Behind a scrubbing robot's brushes a bowed squeegee gathers the water for the suction hose. Its rear blade is the last thing to wipe the floor; only the support wheels roll behind it. Heights are below the roof plate of the squeegee.

- It lies on the outside of a steel wall of 377 mm radius that spans 57 degrees each side of the middle and is 29 mm high.
- A steel strap clamps it with M4 screws at 7, 22, 39 and 53 degrees each side, 15 mm down.
- Support wheels keep the floor 49 mm down.
- The wiped path must be at least 620 mm wide; the wall alone spans 632 mm, but its ends must not be left unwiped.
- No air may leak in under this blade, since the air enters at the front one.
- The front blade's ends shut the suction chamber against this blade's inner face, 3 degrees past the wall, from the roof plate down to the floor.
- Grit, detergent, and edges of tiles and door sills.
- 300 a year, plus spares.

The blade has to bend, seal and wear slowly on grit, so I use natural rubber, cut flat from 3 mm sheet and bowed round the wall. No mould is needed, and spares are cut the same way.

It is 51 mm high over a 49 mm gap, so the lip is pressed 2 mm into a bend, trails behind and wipes with its front lower edge. The lip is plain: a notch would let air in behind the water. Below the wall 22 mm stays free to flex over tile edges.

At the floor the blade runs 10 degrees past the wall at each end and wipes 700 mm. The ends are cut on a slant, so the top edge runs only about 4 degrees past, still beyond the front blade's ends. That keeps the reach where it works, with less loose rubber above it. Eight 4.5 mm holes match the strap's screws.

The part in CadQuery (millimetres):

```python
"""Rear blade. The underside of the squeegee's roof plate lies at z = 91, and +y points to the robot's rear."""

from math import cos, radians, sin
import cadquery as cq

SIDES = (1, -1)  # +x is the robot's left
LIFT = 40
RUBBER = 3
REAR_ARC = (10, 377)  # centre in y, and radius of the face that the blade lies on
REAR_SPAN = 57  # half angle of the bar
BAR_TOP, BAR_T, BLADE_SCREW_Z = 95, 4, 76
REAR_SCREWS_AT = (-53, -39, -22, -7, 7, 22, 39, 53)  # degrees
BLADE_TIP = 2


def sector(centre, inner, outer, half, low):
    """Part of a ring about (0, centre), reaching this angle to each side of +y."""
    a, b = [[(r * sin(radians(d)), centre + r * cos(radians(d))) for d in (-half, 0, half)] for r in (inner, outer)]
    return (
        cq.Workplane("XY", origin=(0, 0, low))
        .moveTo(*a[0])
        .threePointArc(a[1], a[2])
        .lineTo(*b[2])
        .threePointArc(b[1], b[0])
        .close()
    )


def arc_seat(centre, r, angle, z, depth=0):
    """A workplane on the arc that faces outward, with its y up."""
    x, y = sin(radians(angle)), cos(radians(angle))
    plane = cq.Plane(origin=(r * x, centre + r * y, z), xDir=(-y, x, 0), normal=(x, y, 0))
    return cq.Workplane(plane).workplane(offset=depth)


def bowed_strip(centre, r, t, half, low, high, angles, hole, flare):
    """A rolled strip of inner radius r, with screw holes; a blade's ends flare toward the floor."""
    strip = sector(centre, r, r + t, half, low).extrude(high - low)
    for a in angles:
        strip = strip.cut(arc_seat(centre, r, a, BLADE_SCREW_Z, -1).circle(hole / 2).extrude(t + 2))
    run = r * radians(flare) / 2
    for s in SIDES:
        strip = strip.cut(
            arc_seat(centre, r, s * (half - flare / 2), (low + high) / 2 + BLADE_TIP, -4)
            .polyline([(-2 * s * run, low - high), (2 * s * run, high - low), (-2 * s * run - s * 5, high - low)])
            .close()
            .extrude(t + 5)
        )
    return strip


def make_rear_blade():
    rc, rr = REAR_ARC
    return bowed_strip(rc, rr, RUBBER, REAR_SPAN + 10, LIFT, BAR_TOP - BAR_T, REAR_SCREWS_AT, 4.5, 6)


result = make_rear_blade()
```
